We need a lid for the service opening in the robot's belly, through which a fitter reaches the main switch's terminals and two fuses. One per robot, 50 a year.

Take the centre of the opening as datum. The opening is 295 × 140 mm with 15 mm corners, in a flat steel plate whose underside is 30 mm above the floor. The plate has four M5 threads at ±158.5 and ±81 mm. A slot 18 mm wide starts 10 mm ahead of the opening's front edge, its middle 15 mm to the right of the datum; in it the tail of a wheel's swing arm dips to 2 mm above the plate's underside. The lid goes on from below and may hang down 8 mm at most, with nothing standing proud of it that could catch on a sill. It carries only itself, but the fitter holds it overhead with one hand while starting the screws. Expect dust and splashes from the floor.

Held overhead in one hand, the lid should be light: 345 × 190 × 5 mm in aluminium 5052 weighs about 0.9 kg. It laps the opening by 25 mm on every side, which gives the screws a land on the steel. At the front it also covers the first 15 mm of the swing arm's slot; its top is flat, and stays 2 mm clear of the arm.

The thickness comes from the screw heads. An M5 countersink, 11.2 mm wide over a 5.5 mm hole, is 2.85 mm deep. In 3 mm sheet that would leave a knife edge; 5 mm leaves more than 2 mm under the head and still keeps 25 mm above the floor. The heads end flush, so the underside is smooth.

The outline is laser-cut with 12 mm corners. The edges are then broken, because hands meet them.

CAD program (CadQuery, mm):

```python
"""Belly hatch. The origin is the robot's middle, x forward and y left: the opening's centre lies at x = -372.5, y = -275. The underside is z = 0."""

import cadquery as cq

HATCH_X, HATCH_T = (-545, -200), 5
HATCH_Y = (-370, -180)
CLEAR = {5: 5.5}

LENGTH, WIDTH = HATCH_X[1] - HATCH_X[0], HATCH_Y[1] - HATCH_Y[0]

hatch = (
    cq.Workplane("XY", origin=(sum(HATCH_X) / 2, sum(HATCH_Y) / 2, 0))
    .box(LENGTH, WIDTH, HATCH_T, centered=(True, True, False))
    .edges("|Z")
    .fillet(12)
    # Holes for ISO 10642 heads, sunk into the underside.
    .faces("<Z")
    .workplane(centerOption="CenterOfBoundBox")
    .rarray(LENGTH - 2 * 14, WIDTH - 2 * 14, 2, 2)
    .cskHole(CLEAR[5], 2.24 * 5, 90)
)

result = hatch
```
